A corrugated cable conduit, 42.5 mm across, runs inside a robot's upper arm and comes out near the elbow. There it must be held, so that the moving loop beyond doesn't drag on the part inside.

- Datum: on the centre line of a milled seat, 24 mm wide, in the arm, 20 mm from its elbow end. Distances run along the arm toward the shoulder.
- M4 threads in the seat at −10 and +2 mm, on the centre line.
- The floor steps down at +7 mm, and from +17 mm the arm is hollow.
- The conduit's axis slopes 20° into the arm. It lies 17.1 mm above the seat at +41.4 and 10.3 mm above it at +60.2.
- Hold the conduit at those two places with ordinary 4.8 mm cable ties, which must pass behind the part.
- Pull of the loop: 50 N, in any direction.
- Dust and spatter. 300 a year.

A strip with one bend does this job: a foot on the seat and a tongue that follows the conduit. It is laser cut from 3 mm S235 and bent by 20°, the conduit's own slope, so the conduit lies flat on it.

The strip is 20 mm wide, which suits the 24 mm seat. The 34 mm foot has two plain holes for the M4 screws. The 44 mm tongue hangs over the hollow of the arm, so both ties can go round it, 20 mm apart.

When the loop pulls along the conduit, plain edges would leave only friction to keep the ties from sliding, and nylon ties slacken with time. So each edge of the tongue has two notches, 6 mm wide and 2 mm deep, with their middles 8 and 28 mm from the tongue's end. They leave 16 mm of width, more than there is beside a screw hole.

The weakest section is at the screw hole nearer the bend. If the outer tie takes all 50 N, the lever is 58 mm, and 50 × 58 / (15.5 × 3² / 6) = 125 MPa. S235 yields at 235. In 2 mm sheet the same load would give 280 MPa, and the bracket would bend.

CAD program (FreeCAD, mm):

```python
"""Conduit bracket."""

import math
import FreeCAD as App
import Part
from FreeCAD import Vector

CLEARANCE = {3: 3.4, 4: 4.5, 5: 5.5, 6: 6.6, 8: 9, 10: 11, 12: 14}

BRACKET_W = 20
BRACKET_T = 3
BRACKET_FOOT = 34
BRACKET_TONGUE = 44
BRACKET_BEND = 20
TIES_AT = (16, 36)  # along the tongue, from the bend
TIE_NOTCH = (6, 2)  # width and depth, in both edges at each tie
TONGUE = App.Placement(
    Vector(BRACKET_FOOT / 2, 0, -BRACKET_T), App.Rotation(Vector(0, 1, 0), BRACKET_BEND)
) * App.Placement(Vector(0, 0, BRACKET_T), App.Rotation())


def bend(r):
    """The middle of the bend at radius r."""
    a = math.radians(BRACKET_BEND / 2)
    return Vector(BRACKET_FOOT / 2 + r * math.sin(a), 0, -BRACKET_T + r * math.cos(a))


# The section of a bent sheet: the inner radius is BRACKET_T
foot_inner = Vector(-BRACKET_FOOT / 2, 0, 0)
foot_outer = Vector(-BRACKET_FOOT / 2, 0, BRACKET_T)
knee_inner = Vector(BRACKET_FOOT / 2, 0, 0)
knee_outer = Vector(BRACKET_FOOT / 2, 0, BRACKET_T)
tongue_inner = TONGUE.multVec(Vector(0, 0, 0))
tongue_outer = TONGUE.multVec(Vector(0, 0, BRACKET_T))
end_inner = TONGUE.multVec(Vector(BRACKET_TONGUE, 0, 0))
end_outer = TONGUE.multVec(Vector(BRACKET_TONGUE, 0, BRACKET_T))

strip = Part.Wire([
    Part.LineSegment(foot_outer, knee_outer).toShape(),
    Part.Arc(knee_outer, bend(2 * BRACKET_T), tongue_outer).toShape(),
    Part.LineSegment(tongue_outer, end_outer).toShape(),
    Part.LineSegment(end_outer, end_inner).toShape(),
    Part.LineSegment(end_inner, tongue_inner).toShape(),
    Part.Arc(tongue_inner, bend(BRACKET_T), knee_inner).toShape(),
    Part.LineSegment(knee_inner, foot_inner).toShape(),
    Part.LineSegment(foot_inner, foot_outer).toShape(),
])
strip.translate(Vector(0, -BRACKET_W / 2, 0))
p = Part.Face(strip).extrude(Vector(0, BRACKET_W, 0))

cuts = [Part.makeCylinder(CLEARANCE[4] / 2, BRACKET_T + 1, Vector(x, 0, -0.5)) for x in (-10, 2)]
for x in TIES_AT:  # keep the ties from sliding
    for side in (1, -1):
        notch = Part.makeBox(
            TIE_NOTCH[0], 2 * TIE_NOTCH[1], 2 * BRACKET_T,
            Vector(x - TIE_NOTCH[0] / 2, side * BRACKET_W / 2 - TIE_NOTCH[1], -BRACKET_T / 2),
        )
        cuts.append(notch.transformed(TONGUE.toMatrix()))

result = p.cut(cuts)
Part.show(result)
```
